Two of these carry a small tracked forestry carrier on its running gear. Each crosses the machine through two upright 4 mm side plates, whose outer faces are 300 mm apart, and meets a 50 mm square lengthwise beam at either end; the beams' inner faces are 650 mm apart, all symmetrical about the machine's middle. On rough ground one member can take 7 kN upward at a track's centre line, 350 mm from the middle, and the front one also takes 17.6 kN fore and aft from a hydraulic cylinder, through two lugs 20 mm either side of the middle and 70 mm above its axis. It lives in mud and rain, and 200 are needed a year.

The member is bent by the track and twisted by the cylinder, so I want a closed section. S355 square tube of 50 x 50 x 4 matches the height of the beams it meets, and its section modulus is about 10 cm³.

- **Track load:** 7 kN × 200 mm, from the track's middle to the side plate, is 1.4 kN m, or 140 MPa.
- **Cylinder:** 8.8 kN on each lug, 125 mm from its plate, gives 1.1 kN m and 110 MPa. The twist of 17.6 kN × 70 mm splits both ways and adds 36 MPa in shear.

At a corner the two bending stresses add up to 250 MPa; the yield point is 355 MPa. The tube is sawn square to 650 mm, so it butts against both beams for welding. It has no holes: the side plates are cut to pass it, and the lugs are welded on. Powder coat goes on after welding.

The part in CadQuery (millimetres):

```python
"""Cross tube. It runs along z from its left end on z = 0; the machine's middle is at z = 325."""

import cadquery as cq

TRACK_Y = 350
BEAM = 50
BEAM_WALL = 4
w = BEAM
h = BEAM
wall = BEAM_WALL
length = 2 * TRACK_Y - BEAM

bore = (
    cq.Workplane("XY")
    .rect(w - 2 * wall, h - 2 * wall)
    .extrude(length)
    .edges("|Z")
    .fillet(0.5 * wall)
)
tube = (
    cq.Workplane("XY")
    .rect(w, h)
    .extrude(length)
    .edges("|Z")
    .fillet(1.5 * wall)
    .cut(bore)
)

result = tube
```
